This cover closes a robot's cast wrist and carries an Ethernet port and a light camera bracket. People guide the arm by hand here.

Datum: centre of the wrist joint's seam, z along the joint's axis, x toward the tool. The casting's rim plane crosses z at 79 mm and rises by 21° toward x. The outside continues the casting's skin, issued with its drawing, and stays below z = 120.

- Four M3 threads, square to the rim plane, 7.5 mm inside its edge, at 40, 125, 235 and 320° about its middle from the uphill direction.
- Gasket: 1 mm, squeezed to 0.8.
- M12 panel port, hexagon 15 mm across flats, seated at (-43, 0, 94) and facing 45° up and back; it needs a 12.2 mm hole and a nut behind.
- Camera: M3 threads along z at (-18, 0) and (22, ±12.5), faces at z = 112.

Quantity: 300 a year.

Three directions meet in this part: the mould opens square to the rim, the port leans 24° from that, and the camera threads lean 21°. I mould the shell in PC-ABS with a 2.5 mm wall and drill the port's and the camera's holes afterwards, so the mould needs no slides for them.

The port sits in a dish, 19 mm wide at its floor, which clears the hexagon's 17.3 mm corners. The dish's sides flare by 27°, more than the port's 24° lean, so it still releases from the mould.

M3 threads cut in plastic would wear out. Three solid bosses therefore take metal inserts in 4 mm holes, each below a flat of 6.5 mm at z = 112. The bosses lean with the mould, so each flat sits toward its boss's uphill side. At (-18, 0) the shell no longer lies beneath that edge, and an 8 mm boss would leave only about 0.05 mm of plastic there. All three bosses are 11 mm across, which leaves 1.5 mm.

The cover's own screws sink into wells with 2.5 mm floors. Under each a foot stands 0.8 mm proud on the casting and limits the gasket's squeeze.

The model, in CadQuery:

```python
"""Wrist cover. The model's origin lies at z = 79 on the joint's axis, with z square to the rim plane and x uphill."""

import math
import cadquery as cq

WRIST_SIDE = 54  # the J6 seam lies this far beside the forearm's axis
STOCK = 2  # on cast faces that are machined
CLEARANCE = {2: 2.4, 2.5: 2.9, 3: 3.4, 4: 4.5, 5: 5.5, 6: 6.6, 8: 9, 10: 11}

WRIST_END = 130
SEAM_D, NECK_D = 106, 90
LIFT, RUN = (2, 12), (116, 116)
# x and z on the inside of the bend, x and z on the outside, half the width
ROWS = [
    (55, 4, -64, 50, 60), (59, 5, -55, 90, 62), (64, 5, -29, 114, 60),
    (70, 5, 2, 117, 57), (79, 6, 38, 114, 53), (94, 7, 76, 107, 47)]
COVER_HEIGHT, COVER_TILT, COVER_SCREWS = 79, 21, (40, 125, 235, 320)
COVER_WALL, COVER_LAND, COVER_SCREW, COVER_FLOOR, SCREW_INSET, WELL_D = 2.5, 0.7, 3, 2.5, 7.5, 6.6
GASKET = 0.8
COVER_FOOT = 5.2
ACCESSORY_POINTS, ACCESSORY_Z = ((-18, 0), (22, 12.5), (22, -12.5)), 112
ETHERNET_SEAT, ETHERNET_WAY, ETHERNET_HOLE = (-43, 0, 94), (-1, 0, 1), 12.2


def steered(rows, t):
    """The cubic B-spline that the rows steer, at t from 0 to 1."""
    spans = len(rows) - 3
    knots = [0] * 3 + [k / spans for k in range(spans + 1)] + [1] * 3
    first = min(int(t * spans), spans - 1)
    near = [list(row) for row in rows[first:first + 4]]
    for level in (1, 2, 3):
        for k in range(3, level - 1, -1):
            share = (t - knots[first + k]) / (knots[first + k + 4 - level] - knots[first + k])
            near[k] = [a + share * (b - a) for a, b in zip(near[k - 1], near[k])]
    return near[3]


def seam_row(inside_z, outside_z):
    r = SEAM_D / 2
    return (r, inside_z, -r, outside_z, r)


def neck_row(inside_x, outside_x):
    r = NECK_D / 2
    return (inside_x, WRIST_SIDE - r, outside_x, WRIST_SIDE + r, r)


def oval(row, count=36):
    inside, outside = cq.Vector(row[0], 0, row[1]), cq.Vector(row[2], 0, row[3])
    middle, across = (inside + outside) * 0.5, cq.Vector(0, row[4], 0)
    return [middle + (inside - middle) * math.cos(math.tau * k / count) + across * math.sin(math.tau * k / count) for k in range(count)]


def skin(wall=0.0, past=STOCK, stations=40):
    """The link's outer body, or the body that lies a wall's thickness inside it. Both ends run on by past."""
    rows = [seam_row(0, 0), seam_row(*LIFT), *ROWS, neck_row(*RUN), neck_row(WRIST_END, WRIST_END)]
    rings = [oval(row) for row in (seam_row(-past, -past), *(steered(rows, k / stations) for k in range(stations + 1)),
                                   neck_row(WRIST_END + past, WRIST_END + past))]
    grid = []
    for n, ring in enumerate(rings):
        before, after = rings[max(n - 1, 0)], rings[min(n + 1, len(rings) - 1)]
        inward = [(after[k] - before[k]).cross(ring[(k + 1) % len(ring)] - ring[k - 1]).normalized() for k in range(len(ring))]
        points = [point + way * wall for point, way in zip(ring, inward)]
        grid.append(points + points[:1])
    side = cq.Face.makeSplineApprox(grid, tol=0.01, minDeg=3)
    ends = [cq.Face.makeFromWires(cq.Wire.assembleEdges([edge])) for edge in side.Edges()
            if (edge.startPoint() - edge.endPoint()).Length < 1e-6]
    return cq.Solid.makeSolid(cq.Shell.makeShell([side, *ends]))


def above(body, plane):
    """The piece of a body that lies above a plane."""
    pieces = body.split(cq.Face.makePlane(basePnt=plane.origin, dir=plane.zDir)).Solids()
    return max(pieces, key=lambda piece: (piece.Center() - plane.origin).dot(plane.zDir))


def level(z):
    return cq.Plane(origin=(0, 0, z), xDir=(1, 0, 0), normal=(0, 0, 1))


tilt = math.radians(COVER_TILT)
cover_plane = cq.Plane(origin=(0, 0, COVER_HEIGHT), xDir=(math.cos(tilt), 0, math.sin(tilt)),
                       normal=(-math.sin(tilt), 0, math.cos(tilt)))
local = cq.Location(cover_plane).inverse
ethernet_frame = local * cq.Location(cq.Plane(origin=ETHERNET_SEAT, xDir=(0, 1, 0), normal=ETHERNET_WAY))


def cover_outline(inset, angles):
    """Points that lie so far inside the cover's seam, in the seam's plane, at angles about its middle."""
    face = cq.Workplane(obj=above(skin(), cover_plane).moved(local)).faces("%PLANE").val()
    middle, line = face.Center(), face.outerWire().positions([k / 720 for k in range(720)])
    found = []
    for angle in angles:
        way = cq.Vector(math.cos(math.radians(angle)), math.sin(math.radians(angle)), 0)
        k = max(range(len(line)), key=lambda n: (line[n] - middle).normalized().dot(way))
        inward = cq.Vector(0, 0, 1).cross(line[(k + 1) % len(line)] - line[k - 1]).normalized()
        spot = line[k] + inward * math.copysign(inset, inward.dot(middle - line[k]))
        found.append((round(spot.x, 2), round(spot.y, 2)))
    return found


def tapered(d, z0, z1, draft):
    """A round boss or well that widens upward from d."""
    return cq.Solid.makeCone(d / 2, d / 2 + (z1 - z0) * math.tan(math.radians(draft)), z1 - z0,
                             cq.Vector(0, 0, z0), cq.Vector(0, 0, 1))


def make_wrist_cover():
    """A moulded dome cut from the link's skin, in the frame of its rim plane, with a sunk well for each screw.
    With a dished seat for the M12 Ethernet port and three bosses for M3 inserts.
    The bosses lean with the mould, and are wide enough to hold the flats, which don't."""
    spots, floor = cover_outline(SCREW_INSET, COVER_SCREWS), GASKET + COVER_FLOOR

    room = cq.Workplane(obj=above(skin(COVER_WALL).moved(local), level(-1)))
    for x, y in spots:
        room = room.cut(tapered(WELL_D + 3.4, -2, 40, 1.5).moved(cq.Location((x, y, 0))))
    room = room.cut(tapered(22, -COVER_WALL, 15, 27).moved(ethernet_frame))
    for x, y in ACCESSORY_POINTS:
        foot = (local * cq.Location((x, y, ACCESSORY_Z - 3))).toTuple()[0]
        room = room.cut(tapered(11, -4.5, 12, 1.5).moved(cq.Location(foot)))

    cover = cq.Workplane(obj=above(skin().moved(local), level(GASKET + COVER_LAND)))
    land = cq.Solid.extrudeLinear(cover.faces("%PLANE").val(), cq.Vector(0, 0, -COVER_LAND))
    cover = cover.union(land).cut(room)

    cover = cover.union(cq.Workplane("XY").pushPoints(spots).circle(COVER_FOOT / 2).extrude(GASKET))
    for x, y in spots:
        cover = cover.cut(tapered(WELL_D, floor, 40, 1).moved(cq.Location((x, y, 0))))
    cover = cover.cut(cq.Workplane("XY").pushPoints(spots).circle(CLEARANCE[COVER_SCREW] / 2).extrude(50, both=True))

    cover = cover.cut(tapered(19, 0, 20, 27).moved(ethernet_frame))
    cover = cover.cut(
        cq.Workplane(cq.Plane(ethernet_frame)).workplane(offset=-COVER_WALL - 1)
        .circle(ETHERNET_HOLE / 2).extrude(COVER_WALL + 2))
    for d, z0, z1 in ((6.5, ACCESSORY_Z, ACCESSORY_Z + 10), (4, ACCESSORY_Z - 5.5, ACCESSORY_Z + 1)):
        cover = cover.cut(
            cq.Workplane(cq.Plane(local * cq.Location((0, 0, z0))))
            .pushPoints(ACCESSORY_POINTS).circle(d / 2).extrude(z1 - z0))
    return cover


result = make_wrist_cover()
```
